- Lifts one corner of a 164 g quadcopter: 0.40 N in hover at about 16,500 rpm, 0.9 N at peak, below 27,000 rpm. Turns anticlockwise seen from above.
- Datum: motor's mounting face on the rotor's axis, z up; mm.
- Motor: rotating bell Ø18, z 3.9 to 8.2, with cooling windows in its roof. The roof's middle is sunk to z 7.2 over Ø3.8. Shaft Ø1.5, knurled, up to z 9.8.
- Below: motor cup up to z 2.6; a lid up to z 3.7 from 10.6 off the axis; a cage pad up to z 3.4 from 34 off it.
- Next rotors: 77.6 away. Room for the tips: radius 37.
- Pushed on by hand at any angle, and replaceable without tools.
- May touch a finger or debris. Dry, 0 to 45 °C.
- Two per craft, 60,000 a year.

Thrust tries to pull the propeller off its motor, and it has to go on without tools, so the hub does most of the work. It is a drum, 19.8 mm across, over the bell. A 3.2 mm boss presses 0.04 mm tight on the knurled shaft, which centres and drives it at any angle. Four ribs seat on the bell's rim, and two beads snap 0.2 mm under its edge against the thrust.

Windows in the drum's roof let air into the motor.

Four blades reach 67 mm across, leaving 10.5 mm to an equal neighbour. Their pitch falls from about 23° near the hub to 8° at the tip, because the tip moves faster. They stay above z 4.7, clear of the lid.

I mould it in PP, which bends on contact where a stiffer plastic would chip, and which lets the beads snap. A gate in the middle of the hub fills the blades alike, which helps balance.

The part in build123d (millimetres):

```python
"""Propeller B."""

import math
from build123d import *

DRAFT = 1
BELL_D = 18
BELL_Z = 3.9
BELL_TOP = 8.2
DISH_Z = 7.2
SHAFT_D, SHAFT_TOP = 1.5, 9.8  # its free end has a straight knurl, which isn't drawn
DRUM_D, DRUM_Z, DRUM_TOP = 19.8, 3.2, 10.6
DRUM_ROOF_Z, DRUM_PLAY = 9.5, 0.05
BOSS_D, BOSS_TIGHT = 3.2, 0.04  # pressed on the knurled shaft at any angle, it centres and drives the propeller
SEAT_RIB, SEAT_R = 1, 7.5  # a rib under each blade seats on the bell's rim
BEAD_W, BEAD_BITE, BEAD_Z = 4, 0.2, 3.6  # two beads snap under the bell's edge and keep the propeller on its seat
SPOKE_W, EYE_R, EYE_CORNER = (2.4, 4), 6.8, 0.7  # the spokes along x and along y
BLADES = 4
BLADE_EDGE = 0.5
BLADE_ROWS = [(6.5, -4.7, 5, 5.4, 9.9, 0.7, 1.2), (11.5, -4.6, 5.1, 7.2, 10, 0.9, 1.1), (16, -4.6, 5.2, 7.4, 9.7, 0.8, 1.05), (23, -4.5, 5.3, 5.9, 8.4, 0.6, 0.95), (33.3, -4.3, 5.5, 2.4, 6.4, 0.25, 0.8)]
FROM_LEFT = (Align.MIN, Align.CENTER)


def tan(degrees):
    return math.tan(math.radians(degrees))


def level(z):
    return Plane.XY.offset(z)


def under_blade(hand):
    """The room under a blade's camber line, down past the drum's mouth."""
    with BuildPart() as room:
        for x, y0, z0, y1, z1, camber, _ in BLADE_ROWS:
            y0, y1, foot = hand * y0, hand * y1, DRUM_Z - 1
            with BuildSketch(Plane.YZ.offset(x)):
                with BuildLine():
                    ThreePointArc((y0, z0), ((y0 + y1) / 2, (z0 + z1) / 2 + camber), (y1, z1))
                    Polyline((y1, z1), (y1 + hand * 0.2, z1), (y1 + hand * 0.7, foot), (y0 - hand * 0.7, foot), (y0 - hand * 0.2, z0), (y0, z0))
                make_face()
        loft()
    return room.part


def hub_windows(z):
    with BuildSketch(level(z)) as windows:
        Circle(EYE_R)
        Rectangle(DRUM_D, SPOKE_W[0], mode=Mode.SUBTRACT)
        Rectangle(SPOKE_W[1], DRUM_D, mode=Mode.SUBTRACT)
        fillet(windows.vertices(), EYE_CORNER)
    return windows.sketch


hand = 1

with BuildPart() as blade:
    for x, y0, z0, y1, z1, camber, thick in BLADE_ROWS:
        y0, y1, middle = hand * y0, hand * y1, Vector(hand * (y0 + y1) / 2, (z0 + z1) / 2 + camber)
        with BuildSketch(Plane.YZ.offset(x)):
            with BuildLine():
                top = ThreePointArc((y0, z0 + BLADE_EDGE / 2), middle + (0, thick / 2), (y1, z1 + BLADE_EDGE / 2))
                under = ThreePointArc((y1, z1 - BLADE_EDGE / 2), middle - (0, thick / 2), (y0, z0 - BLADE_EDGE / 2))
                Line(top @ 1, under @ 0)
                Line(under @ 1, top @ 0)
            make_face()
    loft()
with BuildPart() as root:  # under a blade the drum's wall draws downward
    with BuildSketch(level(DRUM_Z)):
        Circle(DRUM_D / 2 + 0.03)
    extrude(amount=DRUM_TOP - DRUM_Z, taper=-DRAFT)
    add(under_blade(hand), mode=Mode.INTERSECT)
bore = BELL_D / 2 + DRUM_PLAY
mouth = bore + (DRUM_ROOF_Z - DRUM_Z) * tan(DRAFT / 2)
with BuildPart() as beads:
    with BuildSketch(Plane.XZ):
        Polygon((mouth, DRUM_Z), (BELL_D / 2 - BEAD_BITE, BEAD_Z), (BELL_D / 2, BELL_Z), (mouth + 0.2, BELL_Z + 0.45), align=None)
    revolve(axis=Axis.Z)
    Box(DRUM_D, BEAD_W, 2 * DRUM_TOP, mode=Mode.INTERSECT)
with BuildPart() as propeller:
    with BuildSketch(level(DRUM_Z)):
        Circle(DRUM_D / 2)
    extrude(amount=DRUM_TOP - DRUM_Z, taper=DRAFT)
    fillet(propeller.edges().group_by(Axis.Z)[-1], 0.4)
    with PolarLocations(0, BLADES, 45):
        add(root.part)
    with PolarLocations(0, BLADES, 45):
        add(blade.part)
    with BuildSketch(Plane.XZ):  # room for the bell, round the boss for its shaft
        pin, foot, floor = (SHAFT_D - BOSS_TIGHT) / 2, DISH_Z + 0.1, SHAFT_TOP + 0.1
        Polygon((0, DRUM_Z), (mouth, DRUM_Z), (bore, DRUM_ROOF_Z), (BOSS_D / 2, DRUM_ROOF_Z), (BOSS_D / 2 - 0.05, foot), (pin + 0.3, foot), (pin, foot + 0.3), (pin, floor), (0, floor), align=None)
    revolve(axis=Axis.Z, mode=Mode.SUBTRACT)
    add(beads.part)
    with BuildSketch(level(DRUM_ROOF_Z)):
        with PolarLocations(SEAT_R, BLADES, 45):
            Rectangle(mouth + 0.1 - SEAT_R, SEAT_RIB, align=FROM_LEFT)
    extrude(amount=BELL_TOP - DRUM_ROOF_Z)
    extrude(hub_windows(DRUM_ROOF_Z), amount=DRUM_TOP - DRUM_ROOF_Z, mode=Mode.SUBTRACT)

result = propeller.part
```
